Wash water from a drip pan must be led into the open end of a turning drum screen. This part is the floor of that channel.

Datum: the floor's upper end, called the heel.

- The floor lies in a plane that falls 7° toward the drum.
- Side sheets, 1.5 mm thick, stand outside it, 240 mm apart for the first 890 mm. Beyond that they can be folded to follow the floor.
- The drum's opening is a ring of 260 mm bore, 3 mm thick. Its outer face is 975 mm from the heel, measured level, and its axis lies 45 mm below the heel.
- The drum turns at 14 rpm and must never touch the channel. No water may fall outside the ring.
- Flow: 14 l/s, with feathers and droppings.
- Required: 40 a year.

The water has to be delivered inside the ring, so I make the floor 1,015 mm long. At 7° that reaches 1,007 mm level, about 32 mm past the ring's outer face.

At full width it would hit. Where it passes the ring, the floor lies 74 mm below the axis, and a channel 243 mm wide outside has its corners 142 mm from the axis, against a 130 mm radius. The last 117 mm therefore taper at 15° a side, down to 177 mm. The corners then pass the ring with about 6 mm to spare.

It is a flat blank of 1.5 mm 304, laser-cut and welded between the side sheets. With no folds or steps across the flow, feathers have nothing to hang on. The floor drops 124 mm, so water that starts from rest reaches at most about √(2 × 9.81 × 0.124) = 1.56 m/s. At the 177 mm mouth it then runs at least 14 / (0.177 × 1.56) = 51 mm deep.

CAD program (CadQuery, mm):

```python
"""Sump floor, drawn flat: the middle of the heel is the origin, and the drum lies toward -y.

The drip pan above it is the bottom of a tunnel that slopes 12.5 degrees: u runs down along the tunnel, its levels are measured square to that.
"""

import math
import cadquery as cq

SKIN = 1.5  # floor and side sheets
SLOPE = 12.5
SIN, COS = (f(math.radians(SLOPE)) for f in (math.sin, math.cos))
TUNNEL_Z = 1458
SUMP_U = (1765, 2645)
SUMP_HALF = 120
SUMP_HEEL_H, SUMP_FALL, SUMP_L = -160, 7, 1015  # its floor falls from the heel toward the drum
SNOUT_TOP, SNOUT_KNEE_L, SNOUT_TURN = 742, 8, 15


def tunnel_h(u, z):
    """The tunnel's level that has the height z at u."""
    return (z - TUNNEL_Z + u * SIN) / COS


SUMP_MOUTH_H = tunnel_h(SUMP_U[0], SNOUT_TOP)
SUMP = cq.Location((0, SUMP_U[1], SUMP_HEEL_H), (SLOPE + SUMP_FALL, 0, 0))  # in the tunnel: the floor lies on z = 0 and runs from the heel toward -y
SNOUT_ROOT = (SUMP.inverse * cq.Location((0, SUMP_U[0], SUMP_MOUTH_H))).toTuple()[0][1]
SNOUT_KNEE = SNOUT_ROOT - SNOUT_KNEE_L
SNOUT_WAY = [(SUMP_HALF, SNOUT_KNEE), (SUMP_HALF - (SUMP_L + SNOUT_KNEE) * math.tan(math.radians(SNOUT_TURN)), -SUMP_L)]

side = [(SUMP_HALF, 0), *SNOUT_WAY]
floor = (
    cq.Workplane("XY")
    .polyline(side + [(-x, y) for x, y in reversed(side)])
    .close()
    .extrude(SKIN)
)

result = floor
```
